This pin joins the protective earth of a car charger's removable electronics to its wall plate. Distances run from the circuit board's rear face.
- Board: 2 mm thick, 4.3 mm hole. An M4 screw with a spring washer clamps the pin from the far side.
- Housing: 9.4 mm bore from 0.5 to 6.5 mm, sealed on the pin by a 7 x 1.5 O-ring.
- Touch guard: keyhole 7.8 mm wide, starting at 7.1 mm.
- Sprung jaws from 17.5 to 31.5 mm, pressing with about 15 N each. Their free gap is 5.3 mm at the waist and 6.4 mm where the pin rests. It slides in sideways.
- Wall plate's floor at 33 mm.
- Section at least 16 mm², as the largest supply core.
- 100,000 a year; the contact resistance must stay low for years.

The jaws stand 6.4 mm apart where the pin rests, so a 6 mm pin would hang loose. I make the shank 7 mm, which spreads them by 0.3 mm a side and passes the keyhole with 0.4 mm a side. It ends at 32 mm, 1 mm short of the floor, with a chamfered tip.

The head is 9 mm in diameter and 6.5 mm long. That gives it a broad seat on the board and a close fit in the bore, and it ends before the keyhole. A 2 mm groove with a 7 mm root holds the O-ring, squeezed to 1.2 mm.

The M4 thread is 6.8 mm deep and passes under the groove. This is the weakest place: 7 mm outside and 4 mm inside leave 26 mm², well over the 16 asked.

Free-cutting brass, turned from bar and silver plated, since silver still conducts well when it tarnishes.

CAD program (CadQuery, mm):

```python
"""Earth pin."""

from math import radians, tan
import cadquery as cq

DRILL_POINT = 118
EARTH_D = 7
PIN_L, PIN_BODY, PIN_BODY_L, PIN_ROOT, PIN_GROOVE, PIN_TAP, PIN_DRILL = 32, 9, 6.5, 7, (3, 5), 6.8, 8


def slope(angle):
    return tan(radians(angle))


def turned(*profile):
    """Revolves (radius, z) corners about z."""
    return cq.Workplane("XZ").polyline(profile).close().revolve(360, (0, 0), (0, 1))


def drilled(d, depth, thread, tapped):
    """A blind hole down from z = 0 with the drill's point, and its thread."""
    mouth = [(d / 2, -tapped), (thread / 2, -tapped), (thread / 2, 0)]
    return turned((0, 0), (0, -depth - d / 2 * slope(90 - DRILL_POINT / 2)), (d / 2, -depth), *mouth)


def pin_profile(d):
    body = PIN_BODY / 2
    return [(body - 0.3, 0), (body, -0.6), (body, 0.5 - PIN_BODY_L), (body - 0.5, -PIN_BODY_L), (d / 2, -PIN_BODY_L), (d / 2, 1 - PIN_L), (d / 2 - 1, -PIN_L)]


d = EARTH_D

groove = (
    cq.Workplane("XY", origin=(0, 0, -PIN_GROOVE[1]))
    .circle((PIN_BODY + 1) / 2)
    .circle(PIN_ROOT / 2)
    .extrude(PIN_GROOVE[1] - PIN_GROOVE[0])
)

result = (
    turned((0, 0), *pin_profile(d), (0, -PIN_L))
    .cut(groove)
    .cut(drilled(3.3, PIN_DRILL, 4, PIN_TAP))
)
```
